Two 95 mm tubes form a humanoid's shoulders and end 40 mm either side of the middle. Visitors look into the gap between them, so a piece should carry the tubes' round front across its centre, below the neck. From the tubes' common axis: the deck lies 46.5 mm below, with a solid strip 44 mm wide between its cable windows and two 3.4 mm holes 14 mm ahead, 10 mm to each side. The top plate lies 46.5 mm above. The neck drive hangs down from above, centred 7 mm behind the axis: it is 48 mm across as far as 21 mm above the axis, and 38 mm across from there almost to the axis. The only load is a hand's touch. Twenty a year.

The piece is there to be seen, so its outside follows the tubes' 95 mm circle. The neck drive sets the wall: its front stands 17 mm ahead of the axis, and a shell of 2.5 mm clears it by about 4.2 mm at the top edge. That edge stops 6 mm under the top plate. It is cut level, which alone would leave its inner corner a blade of about 26 degrees, and a finger can reach it from the open sides. So that corner has a 0.5 mm radius, milled along with the profile.

The foot must stand on the deck's solid strip, so the bridge is 36 mm wide and leaves the cable windows free. It is 9 mm high at the screws, enough for two M3 threads from below, and its flat base runs from 8 to 20 mm ahead of the axis.

The section is the same over the whole width. It is milled from 6061 as a plain profile, with 3.2 mm radii where shell and foot meet, and left bare to match the tubes.

The model, in build123d:

```python
"""Beam bridge. The curved front between the two sleeves; the origin lies on the shoulder axis."""

import math
from functools import cache
from build123d import *

PITCH = {2: 0.4, 2.5: 0.45, 3: 0.5, 4: 0.7, 5: 0.8, 6: 1.0, 8: 1.25}
BEAM = 95
BEAM_FLAT = 46.5
BRIDGE, BRIDGE_SCREWS = 36, [(-10, -14), (10, -14)]
SIDE = Plane.YZ
DOWN = (0, 0, -1)
CUT = Mode.SUBTRACT


def polar(r, angle, x=0.0, y=0.0):
    return (x + r * math.cos(math.radians(angle)), y + r * math.sin(math.radians(angle)))


def spot(origin, out, x=None):
    """The place of a hole or screw: its Z points out of the work."""
    return Plane(origin, x_dir=x, z_dir=out).location


def chamfered(points):
    """An outline whose points (a, b, c) have a chamfer c."""
    out = []
    for before, p, after in zip(points[-1:] + points[:-1], points, points[1:] + points[:1]):
        for q in (before, after) if len(p) == 3 else (p,):
            share = p[2] / math.dist(p[:2], q[:2]) if len(p) == 3 else 0
            out.append((p[0] + (q[0] - p[0]) * share, p[1] + (q[1] - p[1]) * share))
    return out


def turned(points, at=Location(), mode=Mode.ADD):
    """Revolves the outline (diameter, z) or (diameter, z, chamfer) about Z of the place at."""
    plane = Plane(at * Plane.XZ.location)
    with BuildSketch(plane) as section:
        Polygon(*chamfered([(p[0] / 2, *p[1:]) for p in points]), align=None)
    revolve(section.sketch, Axis(at), mode=mode)


def outline(points, radius=0.0):
    """A face through points (a, b) or (a, b, corner radius); the others take radius."""
    edges, corners = [], []
    for before, p, after in zip(points[-1:] + points[:-1], points, points[1:] + points[:1]):
        at, r = Vector(*p[:2]), p[2] if len(p) == 3 else radius
        u, v = (Vector(*before[:2]) - at).normalized(), (Vector(*after[:2]) - at).normalized()
        half = math.radians(u.get_angle(v)) / 2
        corners.append((at + u * (r / math.tan(half)), at + (u + v).normalized() * (r / math.sin(half) - r), at + v * (r / math.tan(half))) if r else (at,))
    for corner, following in zip(corners, corners[1:] + corners[:1]):
        if len(corner) == 3:
            edges.append(Edge.make_three_point_arc(*corner))
        if (corner[-1] - following[0]).length > 1e-6:
            edges.append(Edge.make_line(corner[-1], following[0]))
    face = Face(Wire(edges))
    return face if face.normal_at().Z > 0 else -face


def prism(faces, plane, start, end, mode=Mode.ADD):
    """Extrudes faces, drawn in the plane, from start to end along its normal."""
    with BuildSketch(plane.offset(start)) as sketch:
        add(faces)
    extrude(sketch.sketch, end - start, dir=plane.z_dir, mode=mode)


def disc(d, x=0.0, y=0.0):
    return Face(Wire.make_circle(d / 2, Plane((x, y, 0))))


def oblong(x0, x1, y0, y1, radius):
    return outline([(x0, y0), (x1, y0), (x1, y1), (x0, y1)], radius)


def rounded(shape, radius, hollow=False):
    """The faces of shape with their sharp corners rounded: the outer ones, or the hollow ones."""

    def filled(face, v):
        return sum(face.is_inside((*polar(0.2, a + 1, v.X, v.Y), 0)) for a in range(0, 360, 10))

    faces = []
    for face in shape.faces():
        corners = [v for v in face.vertices() if (filled(face, v) > 19 if hollow else filled(face, v) < 17)]
        faces.append(face.fillet_2d(radius, corners) if corners else face)
    return faces


def blend(radius, first, *others):
    """One face from several, with a cutter's radius in the corners between them."""
    return rounded(first + list(others), radius, True)[0]


@cache
def cutter(*points):
    with BuildPart() as tool:
        turned([(0, points[0][1]), *points, (0, points[-1][1])])
    return tool.part


def bore_out(places, *points):
    with Locations(*places):
        add(cutter(*points), mode=CUT)


def tap(places, thread, depth, blind=True):
    """Tapped holes; a blind one is drilled two pitches deeper."""
    core = thread - PITCH[thread]
    bore_out(places, (thread, 0.5), (thread, -depth), *([(core, -depth), (core, -depth - 2 * PITCH[thread])] if blind else []))


with BuildPart() as bridge:
    shell = (disc(BEAM) - disc(BEAM - 5)) & oblong(-BEAM, -12, -BEAM_FLAT, BEAM_FLAT - 6, 0)
    foot = disc(BEAM) & oblong(-BEAM, -8, -BEAM_FLAT, -BEAM_FLAT + 9, 0)
    profile = blend(3.2, shell, foot, oblong(-20, -8, -BEAM_FLAT, -BEAM_FLAT + 5, 0))
    corner = profile.vertices().group_by(Axis.Y)[-1].sort_by(Axis.X)[-1]  # inside the top edge, where a finger would meet a blade
    prism(profile.fillet_2d(0.5, [corner]), SIDE, -BRIDGE / 2, BRIDGE / 2)
    tap([spot((x, y, -BEAM_FLAT), DOWN) for x, y in BRIDGE_SCREWS], 3, 9.5, False)

result = bridge.part
```
